This piece closes the rod end of a double-walled steering cylinder and passes its thrust to a bracket. Stations are along the rod from the mounting pins' axis, positive toward the rod's outer end.

- Liner 35 x 38 mm, ending at -30; barrel 40 mm bore, ending at -18. Both joints oil-tight
- Piston stops at -41 on a 22 mm hub
- Rod 16 mm, in a bush 18 mm outside and 25 long
- Rod seal 22 x 5, backup washer 24 x 2, snap ring 24 x 1.2, scraper 24 x 4
- Two 8 mm pin ends, one from each side, in ears 41.4 mm apart
- Bracket wall at +12.3
- Two 3/8-24 inverted flare ports facing forward at +7, 16.5 mm square to the pins, ±10.5 mm along them. One feeds the liner, the other the gap between the tubes
- Spanner access to both flare nuts
- 83 bar; 8 kN along the rod
- 4,000 a year

Both tubes are welded on, so the head is S355, drop forged, then turned, milled and drilled. A 34.95 mm nose carries the liner, and a 39.9 mm lap behind it carries the barrel.

The pin holes are blind. They stop 14 mm from the rod's axis, which leaves 1.4 mm of steel outside the snap ring's groove. Each pin enters 6.5 mm. A rim reaching to +12 puts 8 mm of steel ahead of each hole, so 4 kN shears it at 38 MPa (4000 / (2 x 8 x 6.5)). The rim is cut away on the port side to let a spanner reach the flare nuts.

The ports lie 19.6 mm from the axis but the nose's radius is only 17.5, so the 3.5 mm passages lean inward by 11.5 degrees. One comes out at the nose's face. The other meets a 4 mm cross hole that opens between the two welds.

The gland's bore steps down from 24 to 22 mm, so the seal passes the snap ring's groove without touching it.

The model, in FreeCAD:

```python
"""Head. The liner is welded on its nose, and the barrel on the lap behind that. The gland steps down, so that the rod seal passes the ring's groove without touching."""

import FreeCAD as App
import Part
from FreeCAD import Vector
from math import cos, radians, sin, tan

FORGE_DRAFT = 3.5
STOCK = 1.5
LINE_THREAD = 9.5, 25.4 / 24  # 3/8-24 UNF, SAE J512 inverted flare for 3/16 inch tube
LINE_SEAT = (5.5, 3.5, 3, 7, 3.6, 0.5)
PORT_DEPTH = 10
PORT_TAPPED = 8
BARREL_BORE = 40
BARREL_AT = -279
BARREL_L = 261
LINER_D = 38
BORE = 35
LINER_END = -30
COLLAR_D = 41
LAP_D = BARREL_BORE - 0.1
LAP_L = 6.5
HEAD_AT, HEAD_PARTING, HEAD_D, PORT_FACE = BARREL_AT + BARREL_L, -5, 56, 7
HEAD_SIDES, HEAD_FLAT, FLAT_AT = (-24.5, 21.5), 20.5, -14
HEAD_PORTS = [(-16.5, 10.5), (-16.5, -10.5)]  # blind end, rod end
SPIGOT_D = 8
HEAD_FACE, HEAD_RIM, RIM_BORE = PORT_FACE, 1.5 * SPIGOT_D, 28  # the gland ends level with the ports; a rim round it takes the spigots' thrust
PORT_STEP, PORT_STEP_R = [(-10, -25), (-10, -15), (-5, 0), (-10, 15), (-10, 25)], 11  # the rim ends clear of a spanner on the flare nuts, and 1.5 d from the spigots
HEAD_SEAT, HEAD_NOSE = HEAD_AT - LAP_L, -41
PASSAGE_D, PASSAGE_LEAN, FEED_D, FEED_AT = 3.5, 11.5, 4, -27.2
ROD_BUSH_D = 18
GLAND_D = 24
SCRAPER_L = 4
RING_GROOVE = (25.2, 1.3)
BACKUP_L = 2
SEAL_D = 22
SEAL_ROOM = 5.7
RING_AT = HEAD_FACE - SCRAPER_L - RING_GROOVE[1]
BACKUP_AT = RING_AT - BACKUP_L
TRUNNION_FLOOR = 14


def polygon_face(points):
    return Part.Face(Part.makePolygon([*points, points[0]]))


def half(*corners):
    """Half the section of a round piece, from (diameter, z); a third number chamfers that corner."""
    at = [Vector(c[0] / 2, 0, c[1]) for c in corners]
    points = []
    for i, corner in enumerate(corners):
        if len(corner) == 3:
            for neighbour in (at[i - 1], at[(i + 1) % len(at)]):
                points.append(at[i] + (neighbour - at[i]).normalize() * corner[2])
        else:
            points.append(at[i])
    return polygon_face(points)


def drilled(d, start, way, depth, angle=140):
    """A blind hole with the drill's point."""
    point = Part.makeCone(d / 2, 0, d / 2 / tan(radians(angle / 2)), start + way * depth, way)
    return Part.makeCylinder(d / 2, depth, start, way).fuse(point)


def core_d(thread):
    """The tap drill."""
    return round((thread[0] - thread[1]) * 20) / 20


def drafted(low, high):
    """Outline, as (across, z), that narrows both ways from the parting."""
    reach = 50
    inset = reach * tan(radians(FORGE_DRAFT))
    bottom, top = HEAD_PARTING - reach, HEAD_PARTING + reach
    return [
        (low + inset, bottom), (high - inset, bottom), (high, HEAD_PARTING),
        (high - inset, top), (low + inset, top), (low, HEAD_PARTING),
    ]


def head_forging():
    lean = tan(radians(FORGE_DRAFT))
    top, tail, stub = HEAD_RIM + STOCK, HEAD_NOSE - STOCK, COLLAR_D + 2
    width = HEAD_FLAT + STOCK + 1
    along = polygon_face([Vector(x, -50, z) for x, z in drafted(*HEAD_SIDES)]).extrude(Vector(0, 100, 0))
    across = polygon_face([Vector(-50, y, z) for y, z in drafted(-width, width)]).extrude(Vector(100, 0, 0))
    block = along.common(across)
    turned = half(
        (0, tail), (stub - 2 * lean * (HEAD_AT - tail), tail), (stub, HEAD_AT), (HEAD_D, HEAD_PARTING),
        (HEAD_D - 2 * lean * (top - HEAD_PARTING), top), (0, top),
    ).revolve(Vector(0, 0, 0), Vector(0, 0, 1), 360)
    return block.common(turned)


def head_passages():
    """Mouth, way, diameter and depth of the drillings from the two ports, and of the one that feeds the gap round the liner."""
    floor, lean = PORT_FACE - PORT_DEPTH, radians(PASSAGE_LEAN)
    outward = [Vector(x, y, 0).normalize() for x, y in HEAD_PORTS]
    feed = outward[0] * (LINER_D / 2) + Vector(0, 0, FEED_AT), outward[0] * -1, FEED_D, 5
    return [*[(Vector(*port, floor), way * -sin(lean) - Vector(0, 0, cos(lean)), PASSAGE_D, round((floor - end) / cos(lean)))
              for port, way, end in zip(HEAD_PORTS, outward, (FEED_AT + 1, HEAD_NOSE - 2))], feed]


nose_d, floor = BORE - 0.05, BACKUP_AT - SEAL_ROOM
machined = half(
    (ROD_BUSH_D, HEAD_NOSE), (nose_d, HEAD_NOSE, 0.8), (nose_d, LINER_END), (LINER_D, LINER_END), (LINER_D, HEAD_SEAT), (LAP_D, HEAD_SEAT, 0.4),
    (LAP_D, HEAD_AT), (80, HEAD_AT), (80, HEAD_RIM), (RIM_BORE, HEAD_RIM, 0.3), (RIM_BORE, HEAD_FACE), (GLAND_D, HEAD_FACE, 0.3), (GLAND_D, BACKUP_AT),
    (SEAL_D + 0.8, BACKUP_AT), (SEAL_D, BACKUP_AT - 1.1), (SEAL_D, floor), (ROD_BUSH_D, floor, 0.4),
).revolve(Vector(0, 0, 0), Vector(0, 0, 1), 360)
head = head_forging().common(machined)

ring_groove = Part.makeCylinder(RING_GROOVE[0] / 2, RING_GROOVE[1], Vector(0, 0, RING_AT))
head = head.cut(ring_groove)

outline = [*PORT_STEP, (-HEAD_D, PORT_STEP[-1][1]), (-HEAD_D, PORT_STEP[0][1])]
port_step = polygon_face([Vector(x, y, PORT_FACE) for x, y in outline]).extrude(Vector(0, 0, HEAD_RIM))
bends = [
    e for e in port_step.Edges
    if e.BoundBox.ZLength > 1 and e.CenterOfMass.x > -11 and abs(e.CenterOfMass.y) < 16
]
port_step = port_step.makeFillet(PORT_STEP_R, bends)
head = head.cut(port_step)

for side in (1, -1):
    flat = Part.makeBox(80, 10, 40, Vector(-40, side * (HEAD_FLAT + 5) - 5, FLAT_AT))
    spigot = Part.makeCylinder(SPIGOT_D / 2, 20, Vector(0, side * TRUNNION_FLOOR, 0), Vector(0, side, 0))
    head = head.cut(flat).cut(spigot)

# The thread, and under it the hole that a brass seat is pressed into.
for d, depth in (
    (LINE_THREAD[0], PORT_TAPPED),
    (core_d(LINE_THREAD), PORT_DEPTH),
    (LINE_SEAT[0], PORT_DEPTH + LINE_SEAT[1] + 1),
):
    for x, y in HEAD_PORTS:
        head = head.cut(Part.makeCylinder(d / 2, depth, Vector(x, y, PORT_FACE - depth)))

for mouth, way, d, depth in head_passages():
    head = head.cut(drilled(d, mouth - way, way, depth + 1, 118))

result = head.removeSplitter()
Part.show(result)
```
